Pulling this part frees a plug from its cage; springs then send it back. Coordinates: x toward the nose from the head shoulder, y from the centreline, z from the seam.

- Cage flaps: tips at x 18.6 on both flanks, to be lifted beyond y 8.875, never past the shell's 9.175.
- Shell grooves: floor y 8.65, z ±2.4. From x 11.1 to 15.3 the floor falls to 7.8, and stays there to x 22.3; past x 18.6 only z ±1.2 is open.
- Stop pockets above the grooves: x 7.3 to 11.3, up to z 3.6.
- Two springs, 1.8 diameter, axes y ±7.6, z 0.5, rear ends at x −13.8, 8.2 long at rest.
- Shell top z 5.25 behind x −11.2; room to z 5.75. There its flanks lie at y ±8.65 over their full height, down to z −5.85, and it ends at x −18.
- A plastic handle is moulded on behind x −18.6 and pulls up to 90 N.
- Make 200,000 a year.

The grooves are only 0.525 mm deep, which leaves room for 0.4 mm sheet. Stainless 304 from a progressive die suits that and the volume. One strip forms a bridge over the shell, two arms and two tails.

Each arm dips to the pocket floor, then climbs at 22° to a crest whose outer face reaches y = 9.12. A lug 1.7 mm long in the 4.0 mm stop pocket gives 2.3 mm of travel. That brings the crest's top from x = 20.64 to 18.34, under the flap's tip. The arm narrows to 2.2 mm there to pass the slot beyond the shoulder.

A finger bent inward from a window in each arm takes the spring, so no extra piece is needed.

The tails step inward and have two slots each, through which the handle's plastic keys. The section beside a slot is the weakest in tension: 45 / (1.4 × 0.4) = 80 MPa at full pull.

The part in FreeCAD (millimetres):

```python
"""Slider."""

import math

import FreeCAD as App
import Part
from FreeCAD import Vector

WIDTH = 18.35
HEIGHT = 8.5
REAR = -18
COVER_HEAD = 5.75
SHEET, BEND_R, ARM_R = 0.4, 0.4, 0.6
BRIDGE_END, CHEEK_Z = -12, -5.6
ARM_Y, ARM_H, ARM_END = 8.95, 4.6, 17.2  # ARM_Y is the middle of the sheet
RAMP_X = 13.4
VALLEY_X = 18.2
CREST_X = 20.8
ARM_TIP = 22
VALLEY_Y = 8
CREST_Y = 9.05
FOOT_Y = 8
CREST_H = 2.2
LUG_FROM, LUG_TO, LUG_H = 9.6, 11.3, 1.2
WINDOW_FROM, WINDOW_TO, WINDOW_H = -6.3, -3.3, 2.3
FINGER_X, FINGER_H, FINGER_TIP = -5.6, 1.3, 7
TAIL_END, TAIL_Y, TAIL_LOW, TAIL_HIGH = -24, 8.3, -4.7, 0.1
KEYS, KEY_W, KEY_H = (-21, -22.8), 1, 3.4  # the tab's plastic runs through these slots
ARM_PATH = [(TAIL_END, TAIL_Y), (REAR - 1.5, TAIL_Y), (REAR - 0.4, ARM_Y), (RAMP_X, ARM_Y),
            (VALLEY_X, VALLEY_Y), (CREST_X, CREST_Y), (ARM_TIP, FOOT_Y)]  # valley and foot ride on the pocket's floor
SPRING_Z = 0.5

X, Y, Z = Vector(1, 0, 0), Vector(0, 1, 0), Vector(0, 0, 1)


def outline(corners, u_axis=X, v_axis=Y, origin=Vector(0, 0, 0)):
    """A closed wire through corners (u, v, radius); the first corner is sharp."""
    points = [origin + u_axis * u + v_axis * v for u, v, _ in corners]
    edges = []
    last = points[0]
    for i in range(1, len(corners)):
        p, r = points[i], corners[i][2]
        if r == 0:
            edges.append(Part.LineSegment(last, p).toShape())
            last = p
            continue
        back = (points[i - 1] - p).normalize()
        ahead = (points[(i + 1) % len(points)] - p).normalize()
        half = back.getAngle(ahead) / 2
        start = p + back * (r / math.tan(half))
        end = p + ahead * (r / math.tan(half))
        middle = p + (back + ahead).normalize() * (r / math.sin(half) - r)
        edges.append(Part.LineSegment(last, start).toShape())
        edges.append(Part.Arc(start, middle, end).toShape())
        last = end
    edges.append(Part.LineSegment(last, points[0]).toShape())
    return Part.Wire(edges)


def strip(path, radius):
    """Corners of a sheet bent along path, with radius at the middle of the sheet."""
    points = [Vector(x, y, 0) for x, y in path]
    normals = [Z.cross((b - a).normalize()) for a, b in zip(points, points[1:])]
    sides = []
    for d in (SHEET / 2, -SHEET / 2):
        first, last = points[0] + normals[0] * d, points[-1] + normals[-1] * d
        side = [(first.x, first.y, 0)]
        for p, m, n in zip(points[1:-1], normals, normals[1:]):
            q = p + (m + n) * (d / (1 + m.dot(n)))
            side.append((q.x, q.y, radius - math.copysign(d, d * m.cross(n).z)))
        side.append((last.x, last.y, 0))
        sides.append(side)
    return sides[0] + sides[1][::-1]


def slider_side():
    """Cheek, arm and tail as seen from the side, from the bridge's front edge round to its rear edge."""
    a, c, r, top = ARM_H / 2, CREST_H / 2, 0.2, COVER_HEAD - SHEET - BEND_R
    return [(BRIDGE_END, top, 0), (BRIDGE_END, a, 0.4), (LUG_FROM, a, 0.1), (LUG_FROM, a + LUG_H, r), (LUG_TO, a + LUG_H, r), (LUG_TO, a, 0.1),
            (ARM_END, a, 0.5), (ARM_END, c, r), (ARM_TIP, c, 0.7), (ARM_TIP, -c, 0.7), (ARM_END, -c, r), (ARM_END, -a, 0.5),
            (BRIDGE_END, -a, 0.4), (BRIDGE_END, CHEEK_Z, 0.5), (REAR, CHEEK_Z, 0.5), (REAR, TAIL_LOW, r),
            (TAIL_END, TAIL_LOW, 0.5), (TAIL_END, TAIL_HIGH, 0.5), (REAR, TAIL_HIGH, r), (REAR, top, 0)]


outer, inner, top = ARM_Y + SHEET / 2, ARM_Y - SHEET / 2, COVER_HEAD - SHEET - BEND_R
root = FINGER_X - BEND_R

# the arm dips into the latch pocket and rises to the crest that lifts the cage's flap
sheet = outline(strip(ARM_PATH, ARM_R + SHEET / 2), origin=Vector(0, 0, -HEIGHT))
slider = Part.Face(sheet).extrude(Z * (2 * HEIGHT))
slider = slider.common(Part.Face(outline(slider_side(), X, Z)).extrude(Y * WIDTH))

keys = []
r = KEY_W / 2
low, high = TAIL_LOW + TAIL_HIGH - KEY_H + KEY_W, TAIL_LOW + TAIL_HIGH + KEY_H - KEY_W
low, high = low / 2, high / 2  # centres of the slot's round ends
for x in KEYS:
    slot = Part.Wire([
        Part.Arc(Vector(x + r, 0, high), Vector(x, 0, high + r), Vector(x - r, 0, high)).toShape(),
        Part.LineSegment(Vector(x - r, 0, high), Vector(x - r, 0, low)).toShape(),
        Part.Arc(Vector(x - r, 0, low), Vector(x, 0, low - r), Vector(x + r, 0, low)).toShape(),
        Part.LineSegment(Vector(x + r, 0, low), Vector(x + r, 0, high)).toShape(),
    ])
    keys.append(Part.Face(slot).extrude(Y * WIDTH))

window = Part.makeBox(WINDOW_TO - WINDOW_FROM, WIDTH, WINDOW_H, Vector(WINDOW_FROM, 0, SPRING_Z - WINDOW_H / 2))
window = window.makeFillet(0.2, [e for e in window.Edges if abs(e.tangentAt(e.FirstParameter).y) > 0.9])

for tool in keys + [window]:
    slider = slider.cut(tool)

# The finger, bent in from the window, takes the spring
finger = outline([(root - 1, outer, 0), (FINGER_X + SHEET, outer, BEND_R + SHEET), (FINGER_X + SHEET, FINGER_TIP, 0),
                  (FINGER_X, FINGER_TIP, 0), (FINGER_X, inner, BEND_R), (root - 1, inner, 0)],
                 origin=Vector(0, 0, SPRING_Z - FINGER_H / 2))
slider = slider.fuse(Part.Face(finger).extrude(Z * FINGER_H))

bridge = [(outer, top - 1, 0), (outer, COVER_HEAD, BEND_R + SHEET), (-outer, COVER_HEAD, BEND_R + SHEET), (-outer, top - 1, 0),
          (-inner, top - 1, 0), (-inner, COVER_HEAD - SHEET, BEND_R), (inner, COVER_HEAD - SHEET, BEND_R), (inner, top - 1, 0)]
bridge = Part.Face(outline(bridge, Y, Z, Vector(REAR, 0, 0))).extrude(X * (BRIDGE_END - REAR))
slider = slider.multiFuse([slider.mirror(Vector(0, 0, 0), Y), bridge]).removeSplitter()

result = slider
Part.show(result)
```
